- A robot's gripper picks this up to turn handwheels with three spokes and a 42 mm hub.
- Datum: the gripper's axis and the face of its holding magnet, 25 mm across, which pulls 80 N.
- Two drive pins, 8 mm in diameter, stand 15 mm beyond that face, 19 mm to either side of the axis.
- A camera with a 14 mm lens looks down past the tool, 42 mm from the axis, in line with the drive pins. It has to see a wheel pin.
- The gripper's two jaws swing on arms 8 mm thick, at right angles to the line of the drive pins. Wide open, the arms' undersides are 2 mm above the magnet's face at 41 mm from the axis, and pass below it at 46 mm.
- Three hardened wheel pins, 6 × 60 mm, go into the tool on a 52 mm circle. Their tips reach 25 mm below its lowest face.
- 11 N m at most, possibly all on one wheel pin.
- Kept outdoors on a station with a 39 mm round seat. A magnet, 15 × 5 mm, lies flush in the seat and holds the tool.
- 20 a year.

The magnet needs steel, so the tool is S235, milled from a block and nickel-plated against rain. It weighs about 7 N. The station's magnet holds it with about 58 N more if it is neodymium N42, so lifting it off takes 65 of the gripper magnet's 80. It must be no stronger grade: N52 would take 79.

A plate 14 mm thick holds the wheel pins in reamed holes. One pin taking 11 N m sees 423 N at its tip, 47 mm below the plate, and presses on its hole with about 140 MPa; the steel yields at 225 in this thickness. Under the plate a 38 mm hub, 22 mm high, stands on the station's seat, and the pins pass outside it.

The plate is 82 × 56 mm. Its 56 mm width lies in line with the camera, so the edge ends 28 mm from the axis and the lens looks past it.

The drive sockets are 8.1 mm wide and 16 mm deep, with 1.5 mm lead-ins. They break out just under the plate, beside the hub, so water drains. Each end also has a shallow slot, 10 mm wide and 4 mm deep, which gives the jaw arm above it 6 mm of room instead of 2.

The model, in build123d:

```python
"""Large valve tool. z = 0 is the hub's lower face; the gripper's magnet meets the plate's top, at z = 36, and its drive pins stand along y."""

from collections import namedtuple
from math import cos, radians, sin, tan
from types import SimpleNamespace as Sizes
from build123d import *

UP, DOWN = (0, 0, 1), (0, 0, -1)
Drilling = namedtuple("Drilling", "at along d depth through thread thread_depth sink counterbore reamed")


def drilled(d, points, depth, along=DOWN, through=True, sink=0, counterbore=None, reamed=False):
    return [Drilling(Vector(p), Vector(along), d, depth, through, 0, 0, sink, counterbore, reamed) for p in points]


def polar(r, angle, z=0):
    return (r * cos(radians(angle)), r * sin(radians(angle)), z)


def circle_of(r, count, z=0, start=0):
    return [polar(r, start + 360 * k / count, z) for k in range(count)]


def level(points, z):
    return [(p[0], p[1], z) for p in points]


DRIVE_PIN_Y = 19
DRIVE_PIN_D = 8
DRIVE_PIN_REACH = 15
STATION_T = 4
VALVE_HUB_R, VALVE_HUB_H, VALVE_PLATE_L, VALVE_PLATE_W, VALVE_PLATE_T = 19, 22, 82, 56, 14
END_SLOT_L = 10
END_SLOT_W = 10
END_SLOT_DEPTH = 4
PIN_LEAD = 1.5
LARGE_TOOL = Sizes(name="Large valve tool", station="Large tool station", boss_r=19.5, pins=circle_of(26, 3), pin_l=60, mouth=STATION_T)
DRIVE_SOCKET_D, DRIVE_SOCKET_DEPTH = DRIVE_PIN_D + 0.1, DRIVE_PIN_REACH + 1
LARGE_TOOL_SOCKETS = [(x, y, DRIVE_SOCKET_D, VALVE_HUB_H + VALVE_PLATE_T - DRIVE_SOCKET_DEPTH) for x, y, _ in circle_of(DRIVE_PIN_Y, 2, start=90)]
LARGE_TOOL_PIN_HOLES = drilled(6, level(LARGE_TOOL.pins, VALVE_HUB_H + VALVE_PLATE_T), VALVE_PLATE_T, reamed=True)
STANDING = (Align.CENTER, Align.CENTER, Align.MIN)


def outline(points):
    """The face inside a list of corners."""
    ends = []
    for k, p in enumerate(points):
        here, size = Vector(p[:2]), p[2] if len(p) > 2 else 0
        back, on = ((Vector(q[:2]) - here).normalized() for q in (points[k - 1], points[(k + 1) % len(points)]))
        half = radians(back.get_angle(on)) / 2
        leg = size / tan(half) if size > 0 else -size
        crown = here + (back + on).normalized() * (size / sin(half) - size) if size > 0 else None
        ends.append((here + back * leg, crown, here + on * leg))
    edges = []
    for (start, crown, end), following in zip(ends, ends[1:] + ends[:1]):
        if start != end:
            edges.append(Edge.make_line(start, end) if crown is None else Edge.make_three_point_arc(start, crown, end))
        edges.append(Edge.make_line(end, following[0]))
    face = Face(Wire(edges))
    return face if face.normal_at().Z > 0 else -face


def rod(r, z0, z1, at=(0, 0), mode=Mode.ADD):
    with Locations((at[0], at[1], z0)):
        Cylinder(r, z1 - z0, align=STANDING, mode=mode)


def block(length, width, z0, z1, at=(0, 0), corner=0, mode=Mode.ADD):
    face = outline([(at[0] + i * length / 2, at[1] + k * width / 2, corner) for i, k in ((-1, -1), (1, -1), (1, 1), (-1, 1))])
    extrude(Pos(0, 0, z0) * face, z1 - z0, dir=UP, mode=mode)


def cut_holes(holes):
    tools = []
    for h in holes:
        r = h.d / 2
        if h.thread:
            mouth = [(h.thread / 2, 0), (h.thread / 2, h.thread_depth)] + ([] if h.through else [(r, h.thread_depth), (r, h.depth)])
        elif h.counterbore:
            mouth = [(h.counterbore[0] / 2, 0), (h.counterbore[0] / 2, h.counterbore[1]), (r, h.counterbore[1]), (r, h.depth)]
        else:
            mouth = [(h.sink / 2, 0), (r, h.sink / 2 - r), (r, h.depth)] if h.sink else [(r, 0), (r, h.depth)]
        section = outline([(0, 0), *mouth, (0, h.depth + (0 if h.through else 0.3 * h.d))])
        tools.append(Plane(h.at, z_dir=h.along) * Solid.revolve(Plane.XZ * section, 360, Axis.Z))
    add(tools, mode=Mode.SUBTRACT)


def pocket_mouths(pockets, top):
    """Each round pocket with the height of its mouth: a pocket inside another starts on that one's floor."""
    return [(x, y, d, floor, min([top] + [p[3] for p in pockets if p[:2] == (x, y) and p[2] > d])) for x, y, d, floor in pockets]


def cut_pockets(pockets, top, lead=0.5):
    for x, y, d, floor, mouth in pocket_mouths(pockets, top):
        edge = [(d / 2, mouth - lead), (d / 2 + lead, mouth)] if lead and mouth == top else [(d / 2, mouth)]
        add(Pos(x, y) * Solid.revolve(Plane.XZ * outline([(0, floor), (d / 2, floor), *edge, (0, mouth)]), 360, Axis.Z), mode=Mode.SUBTRACT)


def slot(length, width):
    with BuildSketch() as shape:
        SlotOverall(length, width)
    return shape.sketch.face()


with BuildPart() as tool:
    rod(VALVE_HUB_R, 0, VALVE_HUB_H)
    block(VALVE_PLATE_L, VALVE_PLATE_W, VALVE_HUB_H, VALVE_HUB_H + VALVE_PLATE_T, corner=5)
    chamfer(tool.edges().group_by(Axis.Z)[-1], 1)
    for side in (-1, 1):
        extrude(Pos(side * VALVE_PLATE_L / 2, 0, VALVE_HUB_H + VALVE_PLATE_T) * slot(2 * END_SLOT_L, END_SLOT_W), -END_SLOT_DEPTH, mode=Mode.SUBTRACT)
    cut_pockets(LARGE_TOOL_SOCKETS, VALVE_HUB_H + VALVE_PLATE_T, PIN_LEAD)
    cut_holes(LARGE_TOOL_PIN_HOLES)

result = tool.part
```
